One side beam of a tub conveyor consists of two round tubes, one above the other, and this part, which joins them along their whole length. Twelve a year.

Measured from one end, at the part's mid-height:

- End plates, 10 mm thick, butt against the beam at 0 and 5160 mm and carry on in this part's plane. Caps close the tubes.
- Upper tube: 38 mm in diameter, centre 39 mm up. Lower tube: 25 mm, centre 32.5 mm down.
- Seven cross bars, 30 mm square, meet the inner face at 355 mm and every 750 mm after it, 3 mm above mid-height.
- A sensor box is held on the inner face by M5 screws at 2890 and 3050 mm.
- The beam carries 1.2 kN, spread evenly, on legs 3750 mm apart, at 1105 and 4855 mm.
- Food plant, hosed daily: no pockets.

The tubes take the bending, and this part keeps them apart and carries the shear. The leg at 1105 mm bears about 730 N, of which 260 N comes from the overhang and 470 N from the span. The greater shear, 470 N on 240 mm², is 2.0 MPa, so strength does not set the thickness.

I use flat bar of 304, 40 x 6 mm, sawn to 5160 mm. The 40 mm height fills the space between the tubes exactly. The 6 mm thickness bears the welds of tubes and cross bars and gives the M5 screws more than one diameter of thread. The two holes are tapped straight through at mid-height, so no nut is needed behind.

A box section would be stiffer, but it would add a hollow to seal along 5 m. On the open bar both sides can be seen and rinsed. The cross bars sit within its height with 2 mm to spare at the top.

CAD program (OpenSCAD, mm):

```openscad
// Far web, drawn standing on end: z runs along the beam from the brief's 0, y over the height from mid-height, x through the thickness toward the inner face.

$fn = 96;

BEAM_Y = [-2280, 2880];
WEB = 6;
WEB_H = 40;
PORTS_SCREWS = [-80, 80];
LANE_PORTS_Y = 690;

BEAM_L = BEAM_Y[1] - BEAM_Y[0];
eps = 0.01;

difference() {
    translate([-WEB / 2, -WEB_H / 2, 0])
        cube([WEB, WEB_H, BEAM_L]);

    for (k = PORTS_SCREWS)
        translate([0, 0, LANE_PORTS_Y + k - BEAM_Y[0]])
            rotate([0, 90, 0])
                cylinder(d = 5, h = WEB + 2 * eps, center = true);
}
```
